- Job: shares out one pole of a drone's 66.6 V battery to four motor feeds and three small converters. Two identical bars lie back to back, one for each pole, 3 mm apart with a web of the carrier between them.
- Current: 210 A steady, 550 A for a few seconds.
- Battery lug: palm 20 mm wide, M8 screw, 9 N m. It sits 25 mm from the bar's middle, in line with its pole of the battery socket.
- Four motor lugs: 11 mm wide, M5, 3 N m.
- Three converter lugs: 10 mm wide, M5, 3 N m.
- All leads leave to the same side, and each must come off by itself. There is no access for a nut behind the bar.
- Holder: an insulating carrier made to suit; the bar slides in endways.
- Room: 150 mm long, 20 mm wide, 8 mm thick.
- Damp air, vibration. 800 a year.

With no room for nuts, the bar itself must hold the threads, and they set its thickness. In 6 mm of copper an M5 gets about seven turns and an M8 nearly five.

The current is then easy. At the M8 hole (18 − 8) × 6 = 60 mm² is left, so even the whole 210 A makes only 3.5 A/mm².

The lugs set the length. Side by side they need their palm widths and a small gap, so neighbouring M5 threads stand at least 13 mm apart and the M8 gets 18 mm or more to each side. Eight threads in a row make a bar of 132 × 18 mm. The M8 sits between the converter lugs and one pair of motor lugs; the other pair is at the far end. The feeds therefore draw from both sides of it.

It is a flat laser-cut piece with 2 mm corners, tapped right through. The other pole lies just behind, so no screw may come out at the back. An M8 × 10 through its 4 mm palm, and an M5 × 8 through its 2 mm one, each with a 0.5 mm spring washer, end 0.5 mm inside the bar; the M8 still has over four turns. Longer screws could short the battery and must not be fitted.

CAD program (OpenSCAD, mm):

```openscad
// Bus bar.

$fn = 96;
eps = 0.01;

POLE_XS = [-25, 25];
BUS_T = 6;
BUS_W = 18;
BUS_HALF = 66;
CORNER_R = 2;

// [xs, d]
BATTERY_LUG = [[POLE_XS[1]], 8];
ARM_LUG = [[-50, -37, 43, 56], 5];
FUSE_LUG = [[-20, -7, 6], 5];
BAR_LUGS = [BATTERY_LUG, ARM_LUG, FUSE_LUG];


module oblong(x0, x1, y0, y1, radius) {
    translate([x0 + radius, y0 + radius])
        offset(r = radius)
            square([x1 - x0 - 2 * radius, y1 - y0 - 2 * radius]);
}


module bus_holes() {
    for (lug = BAR_LUGS, x = lug[0])
        translate([x, 0, -eps])
            cylinder(d = lug[1], h = BUS_T + 2 * eps);
}


difference() {
    linear_extrude(BUS_T)
        oblong(-BUS_HALF, BUS_HALF, -BUS_W / 2, BUS_W / 2, CORNER_R);
    bus_holes();
}
```
